A guided vehicle's welded steel body needs a top member that ties its walls together and carries a removable deck with 1,740 N on it. From the vehicle's centre, x to the rear, it fits inside a skin of 796 × 556 mm with 58 mm corners, fills the 5 mm between deck and bulkheads (4 mm thick, starting at x = -317, -104, 100 and 313), and surrounds a plate of 209 × 220 mm centred at x = 208.5. The deck brings M4 screws at (0, ±266), (±180, ±266), (±387, ±106) and (±374, ±254), and M8 screws at (-128, ±153) and (326, ±153); an electrics tray 160 mm long, centred at x = -226, and a 120 mm square controller at x = 127 to 247, y = 132 to 252 are lowered through it; 150 a year.

The piece is flat, full of openings and welded to steel walls, so I laser-cut it from 5 mm S235. The outline keeps 0.2 mm from the skin all round for welding.

Six windows leave a rim and four crossbars, and each crossbar lies over a bulkhead, so deck load goes straight down into a wall. The window over the tray is 167 mm long for a tray of 160. The one for the controller is 124 mm wide for a box of 120, and has a twin on the other side. The cut-out for the thick plate is 209.5 × 220.5 mm, 0.5 mm larger than the plate. A laser-cut size of this length can stray by 0.2 mm, on the plate as well as on the cut-out, so at worst 0.1 mm of play is left. With a cut-out only 0.1 mm larger, the plate could be 0.3 mm too large to enter.

The side rails are 23.8 mm wide. The fourteen M4 threads are tapped straight into the sheet, where 5 mm gives seven turns. The four M8 screws pass through 9 mm holes in the crossbars, where there is width for a nut below.

CAD program (FreeCAD, mm):

```python
"""Top frame."""

import FreeCAD as App
import Part
from FreeCAD import Vector

CLEARANCE = {2.5: 2.9, 3: 3.4, 4: 4.5, 5: 5.5, 6: 6.6, 8: 9.0, 10: 11.0}
WELD_GAP = 0.2
BODY_L, BODY_W, CORNER_R = 800, 560, 60
SKIN_T = 2
EDGE_SCREWS = [(x, s * 266) for x in (-180, 0, 180) for s in (-1, 1)] + [
    (e * x, s * y) for x, y in ((387, 106), (374, 254)) for e in (-1, 1) for s in (-1, 1)]
INNER_SCREWS = [(x, s * 153) for x in (-128, 326) for s in (-1, 1)]
TOP_T = 5
BULKHEAD_T = 4
FRAME_INSET = SKIN_T + WELD_GAP
MID_X, BAY_X = 100, 313  # inner faces of the middle and end bulkheads
BAY_L = BAY_X - MID_X - BULKHEAD_T
BAY_MID = BAY_X - BAY_L / 2
RAIL_Y = 254  # inner edge of the top frame's side rails
ARM_PLATE_W = 220
TOP_WINDOWS = [(-380, -340, -225, 225), (340, 380, -225, 225), (-310, -143, -RAIL_Y, RAIL_Y), (-97, 97, -RAIL_Y, RAIL_Y),
               (125, 300, 130, RAIL_Y), (125, 300, -RAIL_Y, -130)]


def holes(spots, d, depth):
    """Cylinders for round holes, from z = 0 up."""
    return [Part.makeCylinder(d / 2, depth, Vector(x, y, 0)) for x, y in spots]


def rounded_box(x0, x1, y0, y1, height, radius):
    """Box on z = 0 with rounded upright edges."""
    box = Part.makeBox(x1 - x0, y1 - y0, height, Vector(x0, y0, 0))
    return box.makeFillet(radius, [e for e in box.Edges if e.BoundBox.ZLength > height / 2])


def windows(boxes, height, radius):
    """Solids for openings (x0, x1, y0, y1)."""
    return [rounded_box(x0, x1, y0, y1, height, radius) for x0, x1, y0, y1 in boxes]


def inner_outline(inset, height):
    x, y = BODY_L / 2 - inset, BODY_W / 2 - inset
    return rounded_box(-x, x, -y, y, height, CORNER_R - inset)


TOP_THREADS = [(EDGE_SCREWS, 4)]


def top_frame_blank(thickness):
    blank = inner_outline(FRAME_INSET, thickness)
    cuts = windows(TOP_WINDOWS, thickness, 4)
    cuts += holes(INNER_SCREWS, CLEARANCE[8], thickness)
    length, width = BAY_L + 0.5, ARM_PLATE_W + 0.5  # plate and cut-out can each stray by 0.2
    cuts.append(Part.makeBox(length, width, thickness, Vector(BAY_MID - length / 2, -width / 2, 0)))
    return blank.cut(cuts)


thickness = TOP_T
threads = TOP_THREADS

part = top_frame_blank(thickness)
for spots, m in threads:
    part = part.cut(holes(spots, m, thickness))

result = part
Part.show(result)
```
